A camera needs a neck that can be aimed by hand and then stays put. Datum: the ball's centre, heights upwards.

- **Socket below:** 10.24 mm in diameter, with a 9.2 mm round mouth above the centre. Your part is pushed up through it from underneath and must not pull out. A rubber plug presses on the ball from below.
- **Camera above:** two half-shells, split on a plane through the neck's axis and screwed together. Their neck is 9.3 mm across, starts 9.7 mm up, and can be hollowed to suit your part up to 17.3 mm. The camera must neither turn on the neck nor lift off.

The plug holds about 0.15 N m before the ball slips. Past the end of its 20° lean, expect a 10 N push at the lens, 30 mm up. 3,000 a year, used indoors.

A thin neck with a hand pushing on it calls for something stiffer than plain plastic, so it is moulded in 30 % glass-filled nylon.

The ball is 10 mm: free in the socket, too big for the 9.2 mm mouth. The stem is 5.4 mm in diameter, so it passes the mouth and leaves room to lean. A 10 N push at 30 mm bends it by 300 N mm; over a section modulus of about 15 mm³ that is 20 MPa.

From 12.5 to 15 mm up, the stem narrows to a key of 4 × 3.6 mm. Closed between the half-shells, its flats stop the camera turning, and the full 5.4 mm head above it, up to 17 mm, stops it lifting off.

A tapered bore, 1.7 mm at the ball's underside and 2.2 mm at the top, thins the stem's wall to under 2 mm. The mould parts along the axis, with a side core for the bore. If the bore stopped 2 mm below the ball's centre, that core would be a pin 19 mm long and 1.7 to 2.1 mm thick, held at one end only: about ten times its thickness, where moulders stop at about four. The melt would bend it and leave the wall uneven. So the bore runs right out through the ball's underside, and the mould's halves close on the pin at both ends. Gripped like that, a pin can be about 2.6 times as long for the same bend: this one, 22 mm or 11 times its thickness, counts as little more than four. The rubber plug, squeezed by about 1 mm, presses on some 30 mm² of the ball; the bore's mouth takes 2.3 mm² of that, a small loss of grip.

CAD program (build123d, mm):

```python
"""Ball stem. Its origin is the middle of the ball."""

from build123d import *

LEAST_DRAFT = 0.6
BALL_D = 10
STEM_D, STEM_SQUARE, STEM_FLATS, STEM_BORE, STEM_FLOOR = 5.4, 4, 3.6, 1.7, -6  # the bore starts below the ball, so that the mould holds its pin at both ends
LENS_RISE = 30
KEY_Z = -17.5
KEY_L = 2.5
CUT = Mode.SUBTRACT


def block(xs, ys, zs, mode=Mode.ADD):
    """A box between two x, two y and two z."""
    with Locations((sum(xs) / 2, sum(ys) / 2, sum(zs) / 2)):
        Box(abs(xs[1] - xs[0]), abs(ys[1] - ys[0]), abs(zs[1] - zs[0]), mode=mode)


def both(size):
    return (-size / 2, size / 2)


def rods(d, start, end, places=((0, 0),), plane=Plane.XY, taper=0, mode=Mode.ADD):
    """Round bosses or holes from one level of a plane to another."""
    with BuildSketch(plane.offset(start)) as circles:
        with Locations(*places):
            Circle(d / 2)
    extrude(circles.sketch, end - start, taper=taper, mode=mode)


def outline(points):
    """A closed outline; a third number rounds that corner."""
    with BuildSketch(mode=Mode.PRIVATE) as shape:
        corners = [p[:2] for p in points]
        clockwise = sum(a[0] * b[1] - b[0] * a[1] for a, b in zip(corners, corners[1:] + corners[:1])) < 0
        Polygon(*(corners[::-1] if clockwise else corners), align=None)
        for x, y, radius in (p for p in points if len(p) == 3):
            fillet(shape.vertices().sort_by_distance((x, y, 0))[0], radius)
    return shape.sketch


def turned(points, mode=Mode.ADD):
    """Revolves an outline of (radius, z) about Z."""
    revolve(Plane.XZ * outline(points), Axis.Z, mode=mode)


STEM_TOP = LENS_RISE + KEY_Z + KEY_L + 2

key = LENS_RISE + KEY_Z
with BuildPart() as stem:
    Sphere(BALL_D / 2)
    rods(STEM_D, 0, key)
    block(both(STEM_SQUARE), both(STEM_FLATS), (key, key + KEY_L))
    turned([(0, key + KEY_L), (STEM_D / 2, key + KEY_L), (STEM_D / 2, STEM_TOP - 0.4), (STEM_D / 2 - 0.4, STEM_TOP), (0, STEM_TOP)])
    rods(STEM_BORE, STEM_FLOOR, STEM_TOP, taper=-LEAST_DRAFT, mode=CUT)

result = stem.part
```
